- Holds a plasma torch so that it can lift 16 mm or tip 10° any way when it is hit, and then returns to centre.
- Datum: the torch's axis and the top of a steel holder plate.
- The plate has a 45° conical seat, 52 mm across at the top and 4 mm deep.
- Three fixed 6 mm posts, 50 mm tall, stand on a 68 mm circle at 90°, 210° and 330°. On each, a spring 32 mm long presses through a cup with a 16 mm flange, 2 mm thick.
- The torch sits in a slit insulating sleeve, 40 mm outside, with a 44 mm flange on top. It must be gripped and released with one key.
- Two M8 × 1 inductive switches of 2 mm range watch the plate, at 15° and 165° on the same circle. Their faces stand 1 mm above the plate.
- Torch up to 3 kg; the tip is about 70 mm below the datum.
- 120 a year.

Returning to centre depends on bore, cone and seat being true to each other, so the collar is turned from 6061 with all three in one chucking.

It is 88 mm across, which sets the rim it tips over, and 16 mm thick: what the posts leave after spring and cup. The cone is 0.1 mm smaller than its seat.

The three post holes are 14 mm wide round 6 mm posts, so the collar can tip without jamming. The cups' 16 mm flanges still bridge them.

A 2 mm slit and one M6 screw across it, 32 mm from the axis, clamp the sleeve. The screw's head sits in a counterbore.

Aluminium close to a switch's face could trip it. Each switch hole is therefore countersunk to 14 mm from below, which keeps the metal 2 mm away all round at the face's level. That is enough only for a flush switch. A non-flush M8 of this range needs a clear space about 24 mm across, 8 mm all round, at its face and for 4 mm behind it; here the metal meets the barrel 2 mm behind the face, and could hold the switch on when the torch lifts. The switches must therefore be bought as the flush type.

The part in build123d (millimetres):

```python
"""Torch collar."""

import math
from build123d import *

CONE_D, CONE_H = 52, 4  # a 45 degree cone centres the collar and lets it tip 10 degrees any way over its rim
SLEEVE_D = 40
SLIT = 2
COLLAR = 88
COLLAR_H = 16
COLLAR_PCD = 68
COLLAR_HOLE = 14
CLAMP_Y = -32
CLAMP_SEAT = 12
CLAMP_THREAD = 16
HOLDER_BOLTS, TORCH_SENSORS = ([(COLLAR_PCD / 2 * math.cos(math.radians(a)), COLLAR_PCD / 2 * math.sin(math.radians(a))) for a in angles] for angles in ((90, 210, 330), (15, 165)))
TORCH_SENSOR_SINK = 14  # a countersink keeps the collar's metal away from each switch's face
LEAD_IN = 0.5
SLIP = 0.1
COARSE = {3: 0.5, 4: 0.7, 5: 0.8, 6: 1, 8: 1.25, 16: 2}
CLEAR = {3: 3.4, 4: 4.5, 5: 5.5, 6: 6.6, 8: 9}
SINK = {4: 8, 5: 10, 6: 11}  # counterbores for ISO 4762 heads
NX = (-1, 0, 0)
PZ = (0, 0, 1)
NZ = (0, 0, -1)
FOOT = (Align.CENTER, Align.CENTER, Align.MIN)
CORNER = (Align.MIN,) * 3


def on(points, z=0):
    return [(x, y, z) for x, y in points]


def drill(spots, way, d, depth):
    """Round holes that enter at the spots and run the given way."""
    with Locations(*[Plane(origin=spot, z_dir=way) for spot in spots]):
        Cylinder(d / 2, depth, align=FOOT, mode=Mode.SUBTRACT)


def pointed(spots, way, d, depth):
    """Blind holes that end in the drill's point."""
    drill(spots, way, d, depth)
    with Locations(*[Plane(origin=Vector(spot) + Vector(way) * depth, z_dir=way) for spot in spots]):
        Cone(d / 2, 0, 0.3 * d, align=FOOT, mode=Mode.SUBTRACT)


def tap(spots, way, m, depth):
    """Blind threads, drilled three pitches deeper."""
    drill(spots, way, m, depth)
    pointed(spots, way, round(m - COARSE[m], 1), depth + 3 * COARSE[m])


def sunk(spots, way, d, through, head, depth):
    drill(spots, way, d, through)
    drill(spots, way, head, depth)


def slab(x, y, z, mode=Mode.ADD):
    """A block between the limits given for each axis."""
    with Locations((min(x), min(y), min(z))):
        Box(abs(x[1] - x[0]), abs(y[1] - y[0]), abs(z[1] - z[0]), align=CORNER, mode=mode)


def outline(points, plane=Plane.XY):
    """A polygon; a third number rounds that corner."""
    with BuildSketch() as sketch:
        Polygon(*[p[:2] for p in points], align=None)
        for x, y, r in (p for p in points if len(p) == 3):
            fillet(sketch.vertices().sort_by_distance((x, y, 0))[0], r)
    face = sketch.face()
    return plane * (face if face.normal_at().Z > 0 else -face)


def turned(points):
    """A half section (radius, z), to revolve about z."""
    return outline(points, Plane.XZ)


bore, cone, r = SLEEVE_D / 2, (CONE_D - SLIP) / 2, COLLAR / 2
with BuildPart() as collar:  # lies flat on the holder plate; the wide holes let it tip round the shoulder screws
    revolve(turned([(bore, -CONE_H), (cone - CONE_H, -CONE_H), (cone, 0), (r, 0), (r, COLLAR_H - LEAD_IN), (r - LEAD_IN, COLLAR_H),
                    (bore + LEAD_IN, COLLAR_H), (bore, COLLAR_H - LEAD_IN)]), Axis.Z)
    slab((-SLIT / 2, SLIT / 2), (-r - 1, 0), (-CONE_H, COLLAR_H), Mode.SUBTRACT)
    drill(on(HOLDER_BOLTS), PZ, COLLAR_HOLE, COLLAR_H)
    with Locations(*[Plane(origin=spot, z_dir=NZ) for spot in on(TORCH_SENSORS)]):
        CounterSinkHole(8 / 2, TORCH_SENSOR_SINK / 2, counter_sink_angle=90)  # M8 x 1
    sunk([(r, CLAMP_Y, COLLAR_H / 2)], NX, CLEAR[6], r, SINK[6], r - CLAMP_SEAT)
    tap([(0, CLAMP_Y, COLLAR_H / 2)], NX, 6, CLAMP_THREAD)

result = collar.part
```
